Between a robot's shank and its foot sits a small joint piece that lets the foot pitch from -50 to 20 degrees and roll 25 degrees each way. Its origin is the middle of the pitch axis, y. An 8 mm pin along y runs in two bushes of the shank, whose flange faces are at y = ±11. A second 8 mm pin runs along x, 12 mm lower, in two bushes of the foot with flange faces at x = ±20. Both pins slide in by hand and have a groove at mid-length, 4 mm wide and 7 mm across, by which this piece must hold them. With the ankle at its peak, about 2 kN passes from pin to pin. The place is dry but dusty, and 400 are needed a year.

Two pins have to cross in very little room and come out again for service. With the axes 12 mm apart, both 8 mm bores pass whole, with 4 mm of metal between them.

The walls are thin, 3 mm under the roll pin, and the threads that lock the pins are small. That calls for 42CrMo4 from quenched and tempered bar, milled. The body is 16 mm thick: a foot 38 mm wide round the roll pin, and a narrower block above for the pitch pin.

Round collars of 13 mm carry each bore toward its bushes and stop 0.15 mm short of each flange, so side loads go flange to collar. Each bore is reamed through with its collars and has a lead-in at both ends for the pin. An M4 set screw enters each bore from one side at its middle and bears in the pin's groove, where a burr can't score a bush.

The part in OpenSCAD (millimetres):

```openscad
// Ankle cross. Pitch pin along y through the origin, roll pin along x below it; the four collars run on the bushes' flanges.

$fn = 96;

CROSS_DROP = 12;
LEAD_IN = 0.4;
FORK_HALF = 12;
ANKLE_LUG_X = 21;
CROSS_HALF = 8;
END_PLAY = 0.15;
PIVOT_BORE = 8;  // shaft diameter
PIVOT_WALL = 1.0;  // wall and flange thickness
SET_SCREW = [4, 5];

wide = FORK_HALF - PIVOT_WALL - END_PLAY;
long = ANKLE_LUG_X - PIVOT_WALL - END_PLAY;
end = ANKLE_LUG_X - 2;
pin = PIVOT_BORE;

collar = 13;
shoulder = -5;  // top of the roll pin's block
crown_r = 7;
inner_r = 4.5;
eps = 0.01;

// Places children made along z on the pitch pin's axis.
module pitch() {
    rotate([90, 0, 0]) children();
}

// Places children made along z on the roll pin's axis.
module roll() {
    translate([0, 0, -CROSS_DROP]) rotate([0, 90, 0]) children();
}

// The cross seen along y, drawn in (x, z).
module outline() {
    bottom = -CROSS_DROP - 7;
    offset(r = -inner_r) offset(delta = inner_r) {
        translate([-end, bottom]) square([2 * end, shoulder - bottom]);
        hull() {
            for (s = [-1, 1])
                translate([s * (CROSS_HALF - crown_r), CROSS_HALF - crown_r]) circle(crown_r);
            translate([-CROSS_HALF, shoulder - 1]) square([2 * CROSS_HALF, 1]);
        }
    }
}

// A through bore with a lead-in at both ends.
module bore(d, half) {
    r = d / 2;
    rotate_extrude()
        polygon([
            [0, -half - eps],
            [r + LEAD_IN + eps, -half - eps],
            [r, -half + LEAD_IN],
            [r, half - LEAD_IN],
            [r + LEAD_IN + eps, half + eps],
            [0, half + eps]
        ]);
}

difference() {
    union() {
        rotate([90, 0, 0])
            linear_extrude(2 * CROSS_HALF, center = true) outline();
        pitch() cylinder(d = collar, h = 2 * wide, center = true);
        roll() cylinder(d = collar, h = 2 * long, center = true);
    }
    pitch() bore(pin, wide);
    roll() bore(pin, long);

    // set screws of the pitch and the roll pin
    rotate([0, 90, 0])
        cylinder(d = SET_SCREW[0], h = CROSS_HALF + 1);
    translate([0, 0, -CROSS_DROP]) rotate([-90, 0, 0])
        cylinder(d = SET_SCREW[0], h = CROSS_HALF + 1);
}
```
